- A 1,400 kg router is lifted by crane from four eyes, one at each foot. This part holds one eye.
- The eye is a DIN 580 M16 with a 27 mm shank. Its axis is 925 mm from the bed's centre plane, midway between the foot's two side plates.
- The steel side plates stand 188 mm apart and reach 970 mm out. An upright plate closes the foot on the inside, 880 mm out.
- The eye seats 118 mm above the floor. At one foot a cable trough's support, with its top at that height, is welded to the part's outer edge.
- Below, the heads of two levelling screws reach 60 mm above the floor and need spanner room.
- Load: 350 kg an eye with balanced slings. With one sling slack, two eyes carry 700 kg each, or 6.9 kN.
- Quantity: 600 a year.

The slack-sling case sets this part: 6.9 kN straight up on one M16 thread. It is a 90 × 188 × 16 mm plate of S235, laser-cut, tapped in a jig, then welded into the foot and painted.

- **16 mm thick:** the thread is as long as its diameter, so no nut is needed below. Taken as a beam between the side plates alone, the plate sees 6.9 kN × 188 / 4 = 324 N m. At the hole its modulus is 74 × 16² / 6 = 3,157 mm³, which gives 103 MPa against a yield point of 235 MPa. 
- **90 × 188 mm:** it fills the foot from the inner plate to the outer edge, so three sides can be welded. The outer edge is free for the trough's support.
- **Room below:** the underside is at 102 mm, 42 mm above the levelling screws' heads. The eye's shank comes 11 mm through, between the two screws.

The part in OpenSCAD (millimetres):

```openscad
// Leg shelf.

$fn = 96;

eps = 0.01;

bed_half = 880;
leg_depth = 200;
leg_plate = 6;
leg_room = leg_depth - 2 * leg_plate;
foot_x = [765, 970];
shelf = 16;

size = [foot_x[1] - bed_half, leg_room, shelf];
d = 16;

// A flat plate about the z axis, standing on z = 0.
module plate(size) {
    translate([-size[0] / 2, -size[1] / 2, 0])
        cube(size);
}

difference() {
    plate(size);
    translate([0, 0, -eps])
        cylinder(d = d, h = size[2] + 2 * eps);
}
```
